Design the foremost tip of a belly-landing survey airplane, which finishes the foam nose and holds the pitot tube on its axis. The foam ends in a flat oval face 47 mm wide and 29 mm high, centred on the tube; from it a spigot stands 6 mm forward, 42 x 24 mm at its foot and 30 x 17 mm at its end. The tube is 4 mm in diameter and its mouth lies 20 mm ahead of the face, where it must meet undisturbed air. Behind the tip it runs on through a bore in the foam, which narrows to 4.2 mm at its rear end, 27 mm behind the face. Grass and grit strike the tip on landing, and it stands in the sun. The yearly quantity is 3,000.

Foam alone would be chewed up at this point, so the tip is a hard shell. ASA stands sunlight and bonds to the foam with the same glue as the rest, and injection moulding gives the double curve directly.

The cap carries the nose's oval on to a blunt point 18 mm ahead of the joint. The tube's mouth therefore stands 2 mm clear of it, in free air.

The wall is 2 mm measured across the axis. As the skin slopes, its true thickness is 1.3 to 1.5 mm at the sides and about 1.7 mm above and below, which ASA still fills easily in so small a part. The front, where the tube passes and the knocks arrive, is 2.5 mm thick. Inside, the shell clears the foam spigot by 0.5 mm, also across the axis, so the spigot centres it to within 0.5 mm while the rim seats on the flat face with a 0.1 mm glue line. The tube's hole is 4.1 mm, which leaves room for glue. It is only 2.5 mm long, so it holds the tube in line together with the rear end of the foam's bore.

CAD program (build123d, mm):

```python
"""Nose cap, placed as in the airplane: y points aft and z up.

The foam's face lies at y = -289, and the tube's axis at x = 0, z = 76.5.
"""

import math
from bisect import bisect
from itertools import accumulate
from build123d import *

GLUE = 0.1
NOSE_Y = -95
BAND = 5
NOSE = [(-289, 23.5, 62, 91, 76.5, 1.8, 1.8), (-272, 36.5, 51, 100, 77, 2.1, 2.2), (-250, 48, 39.5, 110.5, 78, 2.4, 2.7),
        (-210, 60.5, 23, 125, 78, 2.9, 3.7), (-170, 66.5, 11.5, 135.5, 78, 3.3, 4.4), (-130, 68.8, 5.5, 144, 78, 3.5, 4.9),
        (NOSE_Y - BAND, 69.5, 3.2, 148.7, 78, 3.6, 5)]
CAP = [(-307, 3.5, 73, 80, 76.5, 2, 2), (-299, 13.5, 67.5, 85.5, 76.5, 1.9, 1.9), NOSE[0]]
CAP_WALL = 2
PITOT_D = 4


def facing(origin, normal, x_dir=None):
    return Plane(origin, x_dir=x_dir or ((0, 1, 0) if normal[0] else (1, 0, 0)), z_dir=normal)


def slab(x=(-1000, 1000), y=(-1000, 1100), z=(-400, 400)):
    return Solid.make_box(x[1] - x[0], y[1] - y[0], z[1] - z[0], Plane((x[0], y[0], z[0])))


def even(rows, count):
    """Rows at even steps, on curves that pass through the given ones and never overshoot them."""
    steps = [max(abs(v - u) for u, v in zip(a, b)) for a, b in zip(rows, rows[1:])]
    rates = [[(v - u) / h for u, v in zip(a, b)] for a, b, h in zip(rows, rows[1:], steps)]
    middle = [[2 * p * q / (p + q) if p * q > 0 else 0 for p, q in zip(a, b)] for a, b in zip(rates, rates[1:])]
    slopes, out = [rates[0], *middle, rates[-1]], []
    for i in range(count):
        s, k = i * sum(steps) / (count - 1), 0
        while k < len(steps) - 1 and s > steps[k]:
            s, k = s - steps[k], k + 1
        t, h = s / steps[k], steps[k]
        out.append([(1 + 2 * t) * (1 - t) ** 2 * a + t * (1 - t) ** 2 * h * p + t * t * (3 - 2 * t) * b + t * t * (t - 1) * h * q
                    for a, b, p, q in zip(rows[k], rows[k + 1], slopes[k], slopes[k + 1])])
    return out


def row_at(rows, place):
    """The section at a place, in a straight line between its neighbours."""
    k = min(max(bisect([r[0] for r in rows], place), 1), len(rows) - 1)
    a, b = rows[k - 1], rows[k]
    return [u + (v - u) * (place - a[0]) / (b[0] - a[0]) for u, v in zip(a, b)]


def oval(row, y=None, inset=0, half=False):
    """A section across y, from an ellipse (fullness 2) to nearly square (5); half: its left side only."""
    y, wide, mid = row[0] if y is None else y, row[1] - inset, row[4]
    fine = []
    for k in range(401):
        high, n = (row[2] + inset - mid, row[5]) if k < 200 else (row[3] - inset - mid, row[6])
        turn = k * math.pi / 400
        fine.append(Vector(wide * math.sin(turn) ** (2 / n) * (k < 400), y, mid + high * abs(math.cos(turn)) ** (2 / n)))
    run = [0, *accumulate((b - a).length for a, b in zip(fine, fine[1:]))]
    spots = [(bisect(run, s := run[-1] * k / 20) - 1, s) for k in range(1, 20)]
    side = [fine[0], *(fine[i] + (fine[i + 1] - fine[i]) * ((s - run[i]) / (run[i + 1] - run[i])) for i, s in spots), fine[-1]]
    if half:
        return Wire([Edge.make_spline(side, parameters=list(range(21))), Edge.make_line(side[-1], side[0])])
    ring = side + [Vector(-p.X, y, p.Z) for p in side[-2:0:-1]]
    return Wire([Edge.make_spline(ring, periodic=True, parameters=list(range(41)))])


def hull(rows, count, half=False):
    return Solid.make_loft([oval(row, half=half) for row in even(rows, count)])


def sleeve(*wires):
    return Solid.make_loft(wires, ruled=True)


def cap_room():
    return sleeve(*(oval(row_at(CAP, y), inset=CAP_WALL) for y in (CAP[0][0] + 2.5, CAP[1][0], CAP[-1][0] + 1)))


with BuildPart() as cap:
    add(hull(CAP, 5))
    add(slab(y=(CAP[-1][0] - GLUE, 0)), mode=Mode.SUBTRACT)
    add(cap_room(), mode=Mode.SUBTRACT)
    with BuildSketch(facing((0, CAP[0][0], CAP[0][4]), (0, 1, 0))):
        Circle(PITOT_D / 2 + 0.05)
    extrude(amount=8, mode=Mode.SUBTRACT)

result = cap.part
```
